This part closes a four-port module cage from below and grounds it ahead of the board connectors. Datum: x from the centre, y from the mouth, z from 2.05 mm under the board's top face; sizes in mm.

- Port floor at z 2.55; board at z 2.05. Divider tabs 0.25 thick are bent over between the two.
- Connectors start at y 44.7 and need an open floor.
- Side walls: outer faces at x ±38.125. Barbs on them, 1.1 wide and 0.34 proud, point up to z 5.25, at y 12.7 and 32.4 (left), 25 and 35.4 (right). The walls' lower edges lie at z 2.8, but at z 2.55 up to y 10.1 and again from y 41.45 (left) and 42.85 (right).
- Dividers 0.25 thick at x 0 and ±19, with tabs 1.3 wide at y 8.3, 10.1, 24.1 and 37.6, bent to the right (+x), left, right and left.
- Pin shoulders 1.8 wide: y 17.4, 26.4, 35.4 at x −38 and 19; y 12.9, 21.9, 30.9, 39.9 at x −19 and 38; a foot at x 0, y 15.2 and 28.6.
- Spring tails 0.7 wide, six a port at 2.95 pitch, y 7.9 to 9.4.
- It is pushed on from below, without tools.
- 100,000 a year.

The plate has to snap on and also act as a spring, so I use half-hard nickel silver, 0.25 thick, from a progressive die.

Two flaps fold up outside the side walls. Each has two windows, 1.8 x 1.7, whose upper edges catch on the barb tips, so the plate can't drop out. The flaps' top edges flare out by 25° to lead them over the walls. Gaps in the folds let the outer pins through.

The floor ends at y 42.6, 2.1 ahead of the connectors. Twelve fingers are lanced into that rear edge, 5 long and 1.2 wide, bent down 4.6° to reach 0.15 below the board's surface. Seated, each presses with about 3EIδ/L³ = 3 x 125,000 x 0.00156 x 0.15 / 125 = 0.7 N and sees 281 MPa, well inside the strip's yield of about 540 MPa.

The slots for the divider tabs are wider on one side, which gives each tab room for its bend.

CAD program (FreeCAD, mm):

```python
"""Bottom plate."""

import math
import FreeCAD as App
import Part
from FreeCAD import Vector

T, SLIT, CORNER = 0.25, 0.25, 0.4  # strip, cut round a tongue, outline radius
R = 0.25
PLAY = 0.05
PORTS = 4
PITCH = 19
BOARD = 2.05
FLOOR = BOARD + 2 * T  # the bottom plate lies on the dividers' bent tabs, and these on the board
SIDES = (-1, 1)
PORT_X = [(i - (PORTS - 1) / 2) * PITCH for i in range(PORTS)]
DIVIDER_X = [x + PITCH / 2 for x in PORT_X[:-1]]
WALL_X = PORTS * PITCH / 2  # middle of a side wall
INSIDE, OUTSIDE = WALL_X - T / 2, WALL_X + T / 2
POSTS = 47.5
PINS = {-1: [POSTS - d for d in (30.1, 21.1, 12.1, 3.1, -7.6)],
        1: [POSTS - d for d in (34.6, 25.6, 16.6, 7.6, -3.1)],  # right row
        0: [15.2, 28.6, 44.4]}  # plain feet, which fit only the middle slots of the floor
DIVIDER_ROWS = (1, 0, -1)
SHOULDER = 1.8
GROUND_PRESS = 0.15
GROUND_FINGERS, GROUND_L, GROUND_W = (3, 6), 5, 1.2  # count and pitch in a port; length; width in the floor
BARB_L = 1.3
CATCH_W = 1.8
CATCH_L = 1.7
NOSE, FLAP_Y, FLAP_TOP, FLARE_L, FLARE = 10.1, 10.5, 7.1, 0.6, 25  # the flare leads a flap over its wall
FLOOR_END = 42.6  # open behind for the connectors
FLAP_END = {-1: 41.2, 1: FLOOR_END}
FLAP_BARBS, FLAP_BARB_Z = {-1: (12.7, 32.4), 1: (25, 35.4)}, 4
TAB_W = 1.3
FLOOR_TABS = list(zip((8.3, 10.1, 24.1, 37.6), 2 * SIDES[::-1]))
PORT_FINGERS = (6, 2.95)
TAIL_Y = 7.9
TAIL_SLOT_L = 1.7
TAIL_SLOT_W = 1


def around(centre, radius, angle):
    """The point at an angle on a circle."""
    a = math.radians(angle)
    return centre[0] + radius * math.cos(a), centre[1] + radius * math.sin(a)


def finger_places(count, pitch):
    return [(i - (count - 1) / 2) * pitch for i in range(count)]


def block(length, width, height, centre):
    """A box about its centre."""
    corner = centre - Vector(length / 2, width / 2, height / 2)
    return Part.makeBox(length, width, height, corner)


def profile(curves):
    """The face inside a closed row of curves."""
    return Part.Face(Part.Wire([curve.toShape() for curve in curves]))


def tail_slots():
    """Slots in the floor for the springs' tails."""
    slot = block(TAIL_SLOT_W, TAIL_SLOT_L, T, Vector(0, TAIL_Y + TAIL_SLOT_L / 2, FLOOR - T / 2))
    upright = [e for e in slot.Edges if abs(e.tangentAt(e.FirstParameter).z) > 0.99]
    slot = slot.makeFillet(CORNER / 2, upright)
    return [slot.translated(Vector(x + dx, 0, 0)) for x in PORT_X for dx in finger_places(*PORT_FINGERS)]


def lance_opening():
    """The opening round a tongue, with round ends to the slits."""
    inner, outer = GROUND_W / 2, GROUND_W / 2 + SLIT
    middle = (inner + outer) / 2
    y, z = FLOOR_END - GROUND_L, FLOOR - T
    end = FLOOR_END + SLIT
    face = profile([
        Part.LineSegment(Vector(-inner, y, z), Vector(inner, y, z)),
        Part.Arc(Vector(inner, y, z), Vector(middle, y - SLIT / 2, z), Vector(outer, y, z)),
        Part.LineSegment(Vector(outer, y, z), Vector(outer, end, z)),
        Part.LineSegment(Vector(outer, end, z), Vector(-outer, end, z)),
        Part.LineSegment(Vector(-outer, end, z), Vector(-outer, y, z)),
        Part.Arc(Vector(-outer, y, z), Vector(-middle, y - SLIT / 2, z), Vector(-inner, y, z)),
    ])
    return face.extrude(Vector(0, 0, T))


def ground_tongue():
    """A tongue, bent down from the floor."""
    angle = round(math.degrees(math.asin((T + GROUND_PRESS) / GROUND_L)), 1)
    hinge = (FLOOR_END - GROUND_L, FLOOR - T - R)

    def point(centre, radius, direction):
        return Vector(-GROUND_W / 2, *around(centre, radius, direction))

    bend_end = around(hinge, R + T, 90 - angle)
    tip = around(bend_end, GROUND_L - math.radians(angle) * (R + T / 2), -angle)
    top = [point(hinge, R + T, a) for a in (90, 90 - angle / 2, 90 - angle)]
    bottom = [point(hinge, R, a) for a in (90 - angle, 90 - angle / 2, 90)]
    tip_top, tip_bottom = Vector(-GROUND_W / 2, *tip), point(tip, T, -90 - angle)
    face = profile([
        Part.Arc(*top),
        Part.LineSegment(top[-1], tip_top),
        Part.LineSegment(tip_top, tip_bottom),
        Part.LineSegment(tip_bottom, bottom[0]),
        Part.Arc(*bottom),
        Part.LineSegment(bottom[-1], top[0]),
    ])
    return face.extrude(Vector(GROUND_W, 0, 0))


def flap(end):
    """The right flap, from FLAP_Y to its end, with a tapered tip."""
    length = end - FLAP_Y
    upright = FLAP_TOP - FLARE_L - FLOOR - R - (R + T) * math.sin(math.radians(FLARE))
    foot = (INSIDE, FLOOR + R)
    lip = (INSIDE + 2 * R + T, FLOOR + R + upright)

    def arc(centre, radius, angles):
        points = [around(centre, radius, a) for a in angles]
        return [Vector(x, FLAP_Y, z) for x, z in points]

    foot_outer = arc(foot, R + T, (-90, -45, 0))
    lip_outer = arc(lip, R, (180, 180 - FLARE / 2, 180 - FLARE))
    lip_inner = arc(lip, R + T, (180 - FLARE, 180 - FLARE / 2, 180))
    foot_inner = arc(foot, R, (0, -45, -90))
    body = profile([
        Part.Arc(*foot_outer),
        Part.LineSegment(foot_outer[-1], lip_outer[0]),
        Part.Arc(*lip_outer),
        Part.LineSegment(lip_outer[-1], lip_inner[0]),
        Part.Arc(*lip_inner),
        Part.LineSegment(lip_inner[-1], foot_inner[0]),
        Part.Arc(*foot_inner),
        Part.LineSegment(foot_inner[-1], foot_outer[0]),
    ]).extrude(Vector(0, length, 0))

    a = math.radians(FLARE)
    rise = Vector(math.sin(a), 0, math.cos(a)) * FLARE_L
    across = Vector(math.cos(a), 0, -math.sin(a)) * T
    x, z = around(lip, R + T, 180 - FLARE)
    start, stop = Vector(x, FLAP_Y, z), Vector(x, end, z)
    corner = Vector(0, CORNER, 0)
    outline = Part.makePolygon([start, start + rise + corner, stop + rise - corner, stop, start])
    tip = Part.Face(outline).extrude(across)
    return body.fuse(tip)


plate = Part.makeBox(2 * INSIDE, FLOOR_END, T, Vector(-INSIDE, 0, FLOOR - T))
plate = plate.fuse(Part.makeBox(2 * OUTSIDE, NOSE, T, Vector(-OUTSIDE, 0, FLOOR - T)))

# slots for the dividers' tabs, with room for the bend on its side
slots = [block(T + R + PLAY, TAB_W + 2 * PLAY, T, Vector(x + side * (R - PLAY) / 2, y, FLOOR - T / 2))
         for x in DIVIDER_X for y, side in FLOOR_TABS]
slots += [block(T + 2 * PLAY, SHOULDER + 2 * PLAY, T, Vector(x, y, FLOOR - T / 2))
          for x, row in zip(DIVIDER_X, DIVIDER_ROWS) for y in PINS[row] if y < FLOOR_END]
plate = plate.cut(slots + tail_slots())

opening, tongue = lance_opening(), ground_tongue()
places = [Vector(x + dx, 0, 0) for x in PORT_X for dx in finger_places(*GROUND_FINGERS)]
plate = plate.cut([opening.translated(place) for place in places])
plate = plate.multiFuse([tongue.translated(place) for place in places])

for side in SIDES:  # flaps
    side_flap = flap(FLAP_END[side])
    if side < 0:
        side_flap = side_flap.mirror(Vector(0, 0, 0), Vector(1, 0, 0))
    catches = [block(3 * T, CATCH_W, CATCH_L,
                     Vector(side * OUTSIDE, y, FLAP_BARB_Z + BARB_L + PLAY - CATCH_L / 2))
               for y in FLAP_BARBS[side]]
    plate = plate.fuse(side_flap).cut(catches)

pin_gaps = [block(3 * T, SHOULDER + 4 * PLAY, 3 * T, Vector(side * OUTSIDE, y, FLOOR))
            for side in SIDES for y in PINS[side] if y < FLOOR_END]
plate = plate.cut(pin_gaps)  # the pins pass through the bend

result = plate.removeSplitter()
Part.show(result)
```
